The turning outer body of a cycloidal reducer has a 250.5 h7 pilot and, in its top face on a 233 mm circle, 16 M10 threads, two more midway between neighbours and four M5, plus room for a 215 x 2.4 O-ring. From its foot face, a 220 mm seal sits at 0.5 to 10.5 mm, two 214 mm main bearing outer rings fill 12.2 to 30.2 and 54.5 to 72.5, and between them 52 loose pins, 8 mm thick and 24.1 long, stand on a 202 mm circle, while the discs they mesh with sweep out to 200 mm. The rings reach in to 201 mm and must come out with a puller; torque is 1,029 N m rated and 4,900 N m in rare stops, backlash counts in hundredths of a millimetre, and 400 are needed a year in a shop without a form grinder.

The pins need accurate backing, and the two bearings need one common axis. Ductile iron, sand cast, gives a stiff body at 400 a year, and both bearing seats are ground in one holding.

The pin grooves are 8.004 mm across. They are drilled while the belt is still full, so the drill is guided all round, then bored with a single point to a 0.03 mm position zone. Opening the belt to 202.6 mm afterwards frees the pins toward the discs and leaves just over 4 mm of iron between grooves. It also leaves each ring's edge 0.8 mm proud for the puller.

The M10 threads are 18 mm deep, with 4.5 mm of wall to the bearing seat and 3.5 mm to the plain outside. A 2 mm deep recess round the upper ring squeezes the O-ring by 17%, and leaves 1.5 mm to the M10 threads. Only two bands, 12 and 13 mm high, are turned to the pilot size; the wall between them is 250 mm.

The part in CadQuery (millimetres):

```python
"""Case. Stands on z = 0."""

import math
import cadquery as cq

CASE_D = 250
CASE_PILOT_D = 250.5  # h7, a band at each end of the wall
CASE_H = 72.5
CASE_Z = 1.5  # the output flange stands this far out of the case
TOP_BAND_H = 12
FOOT_BAND_H = 13
O_RING_SEAT_D = 220  # takes the host's O-ring 215 x 2.4 round the upper bearing, squeezed 17%
O_RING_SEAT_H = 2
BOLT_CIRCLE = 233
BOLT_COUNT = 16
BOLT_D = 10  # M10
BOLT_DEPTH = 18
JACK_D = 5  # M5
JACK_DEPTH = 10
BOLT_STEP = 360 / BOLT_COUNT
BOLT_ANGLES = sorted([k * BOLT_STEP for k in range(BOLT_COUNT)] + [4.5 * BOLT_STEP, 12.5 * BOLT_STEP])
JACK_ANGLES = [2.5 * BOLT_STEP + 90 * k for k in range(4)]
BELT_D = 202.6  # the belt that carries the pins; its grooves are open, and the outer rings stand in from it for a puller
PINS = 52
PIN_CIRCLE = 202
PIN_D = 8  # the least that a boring head finishes; graded in steps of 0.002 to the measured grooves
GROOVE_D = PIN_D + 0.004
GROOVE_CIRCLE = PIN_CIRCLE + PIN_D - GROOVE_D  # each pin lies on its groove's floor
DISC_T = 12
DISC_PLAY = 0.1
BELT_H = 2 * DISC_T + 3 * DISC_PLAY
MAIN_OD = 214
MAIN_OUTER_W = 18
SEAL_OD = 220
SEAL_W = 10
SEAL_MOUTH_D, SEAL_MOUTH_H = 221, 1.5  # lead-in for its rubber rim
CASE_TOP = CASE_Z + CASE_H
BELT_TOP = CASE_TOP - MAIN_OUTER_W
BELT_Z = BELT_TOP - BELT_H
SEAL_Z = CASE_Z + 0.5
CASE_SEAT_D = MAIN_OD - 0.03  # N6
EDGE = 0.5
MOUTH = 0.3  # at tapped holes, pin grooves and the O-ring recess
EDGE_BREAK = 0.3  # under the top band
RELIEF_W, RELIEF_H = 1.1, 0.25  # run-out groove at a ground shoulder
PITCHES = {5: 0.8, 10: 1.5, 12: 1.75}
DRILL_POINT = 140


def polar(radius, angle):
    return radius * math.cos(math.radians(angle)), radius * math.sin(math.radians(angle))


def on_circle(diameter, angles, z=0):
    return [(*polar(diameter / 2, angle), z) for angle in angles]


def half_section(*corners):
    """The section of a turned piece from its corners: (diameter, z), or (diameter, z, chamfer)."""
    points = [cq.Vector(d / 2, z) for d, z, *_ in corners]
    outline = []
    for k, (d, z, *size) in enumerate(corners):
        point = points[k]
        if size:
            neighbours = points[k - 1], points[(k + 1) % len(points)]
            outline += [point + (other - point).normalized() * size[0] for other in neighbours]
        else:
            outline.append(point)
    return cq.Workplane("XZ").polyline(outline).close()


def relief(d, z, way, inside=False):
    """The corners of a run-out groove in the diameter d, from the shoulder at z, up (1) or down (-1)."""
    floor = d + 2 * RELIEF_H * (1 if inside else -1)
    return [(floor, z), (floor, z + way * RELIEF_W), (d, z + way * RELIEF_W)]


def drilled_depth(size, depth):
    """A tap's hole goes three pitches past its thread."""
    return depth + 3 * PITCHES[size]


def blind_hole(d, depth, core_d, core_depth):
    """A hole down from z = 0 with a chamfered mouth: d wide to depth, then the drill's hole and point."""
    point = core_d / 2 / math.tan(math.radians(DRILL_POINT / 2))
    return half_section(
        (0, 0), (d + 2 * MOUTH, 0), (d, -MOUTH), (d, -depth), (core_d, -depth), (core_d, -core_depth), (0, -core_depth - point)
    ).revolve(360, (0, 0, 0), (0, 1, 0))


def tapped_hole(size, depth):
    return blind_hole(size, depth, size - round(PITCHES[size] + 0.01, 1), drilled_depth(size, depth))


belt, belt_top, seal = BELT_Z - CASE_Z, BELT_TOP - CASE_Z, SEAL_Z + SEAL_W - CASE_Z
step, band, run_out = (CASE_PILOT_D - CASE_D) / 2, CASE_H - TOP_BAND_H, CASE_D - 2 * RELIEF_H
case = half_section(
    (SEAL_OD, SEAL_MOUTH_H), (SEAL_MOUTH_D, 0), (CASE_PILOT_D, 0, EDGE), (CASE_PILOT_D, FOOT_BAND_H), (CASE_D, FOOT_BAND_H + step),
    (CASE_D, band - RELIEF_W - RELIEF_H), (run_out, band - RELIEF_W), (run_out, band), (CASE_PILOT_D, band, EDGE_BREAK), (CASE_PILOT_D, CASE_H, EDGE),
    (O_RING_SEAT_D, CASE_H, MOUTH), (O_RING_SEAT_D, CASE_H - O_RING_SEAT_H), (CASE_SEAT_D, CASE_H - O_RING_SEAT_H, EDGE),
    *relief(CASE_SEAT_D, belt_top, 1, inside=True)[::-1], (BELT_D, belt_top), (BELT_D, belt), *relief(CASE_SEAT_D, belt, -1, inside=True),
    (CASE_SEAT_D, seal, EDGE), (SEAL_OD, seal),
).revolve(360, (0, 0, 0), (0, 1, 0))
case = (  # pin grooves, jig-bored from the ground seat and not form-ground
    case.copyWorkplane(cq.Workplane("XY", origin=(0, 0, belt_top)))
    .polarArray(GROOVE_CIRCLE / 2, 0, 360, PINS)
    .cskHole(GROOVE_D, GROOVE_D + 2 * MOUTH, 90, BELT_H)
)
bolt_hole, jack_hole = tapped_hole(BOLT_D, BOLT_DEPTH), tapped_hole(JACK_D, JACK_DEPTH)
case = case.cut(cq.Workplane("XY").pushPoints(on_circle(BOLT_CIRCLE, BOLT_ANGLES, CASE_H)).eachpoint(bolt_hole.val()))
case = case.cut(cq.Workplane("XY").pushPoints(on_circle(BOLT_CIRCLE, JACK_ANGLES, CASE_H)).eachpoint(jack_hole.val()))

result = case
```
